A two-phase stepper motor with 1.8° steps needs a stator core 31 mm long and 35 mm square, built from 61 of these sheets and one closing sheet, which makes 122,000 a year. About the motor's axis, a rotor 19.9 mm across with 50 teeth turns with a gap of 0.05 mm, the end caps centre in the same bore, and four M3 tie screws pass on a 26 mm square. Every pole is wound in place with 26 turns of 0.35 mm wire, and the core must be handled, honed and wound as one solid piece before the tie screws are fitted.

At this number only a progressive die makes sense, and it can stack the core as well. I use 0.5 mm M400-50A.

Eight poles of six teeth suit the rotor. Its tooth pitch is 360/50 = 7.2°, and the poles stand 45° apart, which is 6.25 pitches. Neighbouring poles are therefore a quarter pitch out of step, as two phases need.

The poles are 3.4 mm wide behind their teeth. The winding slots end on flats 15.2 mm from the axis and leave 2.3 mm of yoke near the middle of each side. A 1 mm mouth lets the wire in.

To hold the core together, the die pushes up eight round pegs 0.3 mm high, one each side of every tie screw hole. They are 0.02 mm larger than the 1.5 mm pits of the next sheet and press into them. Pegs and pits come from the same punches, so their position errors repeat and do not fight. The 20 mm bore is honed after stacking, so the die punches it at 19.94 mm, for 0.03 mm of stock a side. Punched at 20 mm, it would leave nothing to hone, and the same honing would widen the air gap from 0.05 to 0.08 mm. The closing sheet is honed with the rest and needs the same punched bore.

The part in CadQuery (millimetres):

```python
"""Stator lamination."""

import math
import cadquery as cq

WIDTH = 35  # motor and core, across the flats
BOLT_SQUARE = 26
BOLTS = [(i * BOLT_SQUARE / 2, j * BOLT_SQUARE / 2) for i, j in ((1, 1), (-1, 1), (-1, -1), (1, -1))]
TIE_HOLE = 3.2
SHEET = 0.5
STACK_CORNER, STACK_R = 5.4, 2
POLES, POLE_TEETH = 8, 6
STATOR_BORE, SHOE_R, YOKE_R, POLE_W, SLOT_MOUTH = 20, 11.2, 15.2, 3.4, 1
HONING = 0.03  # stock a side in the punched bore; STATOR_BORE is the honed size
TOOTH_GAP, TOOTH_FLOOR, TOOTH_DEPTH = 0.8, 0.6, 0.6  # stator and rotor alike
HALF_POLE = 180 / POLES
DIMPLE_H, DIMPLE_TIGHT = 0.3, 0.02  # half-shears: each sheet's pegs are pressed into the next one's pits
STATOR_DIMPLE, STATOR_DIMPLE_AT = 1.5, (15.6, 10)  # one each side of every tie screw
STATOR_DIMPLES = [(i * u, j * v) for u, v in (STATOR_DIMPLE_AT, STATOR_DIMPLE_AT[::-1]) for i in (-1, 1) for j in (-1, 1)]
ROTOR_TEETH = 50


def polar(r, angle):
    return r * math.cos(math.radians(angle)), r * math.sin(math.radians(angle))


def turned(points, angle):
    """The points, turned about the origin."""
    c, s = polar(1, angle)
    return [(x * c - y * s, x * s + y * c) for x, y in points]


def clipped_square(side, corner):
    a, b = side / 2, side / 2 - corner
    return [(a, -b), (a, b), (b, a), (-b, a), (-a, b), (-a, -b), (-b, -a), (b, -a)]


def mirrored_slot(half):
    """A slot's corners about the x axis, from those on one side, given along and across the pole below it."""
    side = turned(half, -HALF_POLE)
    return side + [(x, -y) for x, y in reversed(side) if abs(y) > 1e-6]


def slot_corners():
    """A winding slot."""
    flank, slope = POLE_W / 2, math.tan(math.radians(HALF_POLE))
    return mirrored_slot([(SHOE_R, SHOE_R * slope), (SHOE_R, flank), (YOKE_R, flank), (YOKE_R, YOKE_R * slope)])


def tooth_gap():
    """Corners of the gap between two teeth, on the x axis: their tips are at the bore, and its floor lies outward."""
    mouth = TOOTH_GAP + (TOOTH_GAP - TOOTH_FLOOR) / 2
    tip, floor = STATOR_BORE / 2 - TOOTH_DEPTH / 2, STATOR_BORE / 2 + TOOTH_DEPTH
    return [(tip, -mouth / 2), (floor, -TOOTH_FLOOR / 2), (floor, TOOTH_FLOOR / 2), (tip, mouth / 2)]


def punches(corners, angles):
    """Prisms through the sheet, one at each angle about the axis."""
    outlines = cq.Workplane("XY")
    for angle in angles:
        outlines = outlines.polyline(turned(corners, angle)).close()
    return outlines.extrude(SHEET)


def stator_bore(stock=0):
    """The bore with the gaps between the pole teeth."""
    step = 360 / ROTOR_TEETH
    angles = [
        pole * 2 * HALF_POLE + (gap - (POLE_TEETH - 2) / 2) * step
        for pole in range(POLES)
        for gap in range(POLE_TEETH - 1)
    ]
    bore = cq.Workplane("XY").circle(STATOR_BORE / 2 - stock).extrude(SHEET)
    return bore.union(punches(tooth_gap(), angles))


def stator_slots():
    angles = [(2 * i + 1) * HALF_POLE for i in range(POLES)]
    inner, outer = SHOE_R - (YOKE_R - SHOE_R) / 2, SHOE_R + (YOKE_R - SHOE_R) / 2
    mouth = [(inner, -SLOT_MOUTH / 2), (outer, -SLOT_MOUTH / 2), (outer, SLOT_MOUTH / 2), (inner, SLOT_MOUTH / 2)]
    return punches(slot_corners(), angles).union(punches(mouth, angles))


def stator_outline():
    return (
        cq.Workplane("XY")
        .polyline(clipped_square(WIDTH, STACK_CORNER))
        .close()
        .extrude(SHEET)
        .edges("|Z")
        .fillet(STACK_R)
    )


def stator_sheet():
    return (
        stator_outline()
        .cut(stator_bore(HONING))
        .cut(stator_slots())
        .pushPoints(BOLTS)
        .circle(TIE_HOLE / 2)
        .cutBlind(SHEET)
    )


d = STATOR_DIMPLE
places = STATOR_DIMPLES

pits = cq.Workplane("XY").pushPoints(places).circle(d / 2).extrude(DIMPLE_H)
pegs = (
    cq.Workplane("XY", origin=(0, 0, SHEET))
    .pushPoints(places)
    .circle((d + DIMPLE_TIGHT) / 2)
    .extrude(DIMPLE_H)
)

result = stator_sheet().cut(pits).union(pegs)
```
